- Carries a drone's flight battery and the socket that it plugs into.
- Datum: the umbrella shaft's axis, on top of the hub's cover.
- Battery: 138 × 46 × 27 mm, 390 g, lengthwise along x, centred at y = 41.5. A 1 mm rubber pad lies under it, and two 20 mm straps at x = ±42 go round battery and shelf.
- M3 threads lie 3 mm below the datum at (±25.5, 25.5), (±25.5, 57.5) and (62, 17); screws are 12 mm long.
- A radio receiver, 36 × 22 mm and 11 mm high with its tape, lies on the cover at (0, 40).
- Panel socket: faces +x at x = 80, y = 0, z = 8. Body 15.5 × 8 mm, two small screws 21 mm apart. Plugging in and out takes 50 N along x.
- Outdoors; one a year.

The receiver fixes the height. With the shelf's underside at 13 mm, 2 mm stay free above it, and the straps can be threaded through in the open.

The plate is 114 × 50 × 3 mm. Notches at the straps narrow it to the battery's 46 mm, so they lie straight and can't wander. Windows save weight between the posts.

Five posts of 10 mm stand on the cover. Their screw heads sit deep inside, on floors 4 mm thick, which leaves 12 − 4 − 3 = 5 mm of thread in the hub. The fifth post is beside the socket, where it takes the plug's 50 N close to its line instead of through the thin plate.

The socket sits in a 5 mm thick bracket that hangs from the plate and is open below. PA12 powder printing makes plate, posts and hanging bracket in one piece, without supports.

The model, in build123d:

```python
"""Battery shelf. Stands on the cover, out of the ground's reach and open all round for the straps; its bracket holds the battery's socket"""

from math import sqrt
from build123d import *

SIDES = (1, -1)
M3_CLEAR = 3.4
SMALL_PILOT = 1.7
HUB_TOP = 16
POST_R = 36
POST_XY = POST_R / sqrt(2)
MAIN_BODY = (15.5, 8, 16)
MAIN_SCREW_PITCH = 21
MAIN_X, MAIN_Z = 80, 24
SHELF, SHELF_Z, SHELF_POST_D, SHELF_FLOOR, BRACKET, BRACKET_T = (114, 50, 3), 29, 10, 4, (27, 30), 5
BRACKET_POST = (62, 17)  # the post beside the battery's socket takes the push and pull of the plug
BATTERY = (138, 46, 27)
STRAP_X = 42
STRAP_W = 20
DAMPER_PITCH = 32
CARRIER_Y = -POST_XY - DAMPER_PITCH / 2
BATTERY_Y = -CARRIER_Y  # the flight controller's carrier lies as far out on the other side of the shaft
UP = (Align.CENTER, Align.CENTER, Align.MIN)
DAMPERS = [Vector(s * POST_XY, CARRIER_Y + t * DAMPER_PITCH / 2) for t in SIDES for s in SIDES]
SHELF_POSTS = [*[-p for p in DAMPERS], Vector(BRACKET_POST)]


def level(z):
    return Plane.XY.offset(z)


under, axis = SHELF_Z - HUB_TOP, MAIN_Z - HUB_TOP
with BuildPart() as shelf:
    with BuildSketch(level(under)) as outline:
        with Locations((0, BATTERY_Y)):
            Rectangle(*SHELF[:2])
        Polygon((MAIN_X - BRACKET[0], -BRACKET[1] / 2), (MAIN_X, -BRACKET[1] / 2), (MAIN_X, BRACKET[1] / 2), (SHELF[0] / 2, BATTERY_Y), (MAIN_X - BRACKET[0], BATTERY_Y), align=None)
        fillet([v for v in outline.vertices() if v.X < 0 or v.Y > BATTERY_Y + 1], 3)
        with Locations((0, BATTERY_Y)):
            with GridLocations(2 * STRAP_X, BATTERY[1] + 4, 2, 2):  # notches for the straps
                Rectangle(STRAP_W + 2, 4, mode=Mode.SUBTRACT)
            with GridLocations(2 * STRAP_X, 0, 2, 1):
                RectangleRounded(STRAP_W - 2, BATTERY[1] - 14, 3, mode=Mode.SUBTRACT)
            RectangleRounded(2 * POST_XY - 14, BATTERY[1] - 14, 3, mode=Mode.SUBTRACT)
    extrude(amount=SHELF[2])
    with Locations(*SHELF_POSTS):
        Cylinder(SHELF_POST_D / 2, under, align=UP)
    with Locations(level(under + SHELF[2])), Locations(*SHELF_POSTS):
        CounterBoreHole(M3_CLEAR / 2, 3.1, under + SHELF[2] - SHELF_FLOOR)
    with BuildSketch(Plane.YZ.offset(MAIN_X)):
        with Locations((0, axis)):
            Rectangle(BRACKET[1], 2 * (under - axis))
            with GridLocations(MAIN_SCREW_PITCH, 0, 2, 1):
                Circle(SMALL_PILOT / 2, mode=Mode.SUBTRACT)
        with Locations((0, axis + MAIN_BODY[1] / 2 + 0.3)):
            Rectangle(MAIN_BODY[0] + 0.6, under, align=(Align.CENTER, Align.MAX), mode=Mode.SUBTRACT)
    extrude(amount=-BRACKET_T)

result = shelf.part
```
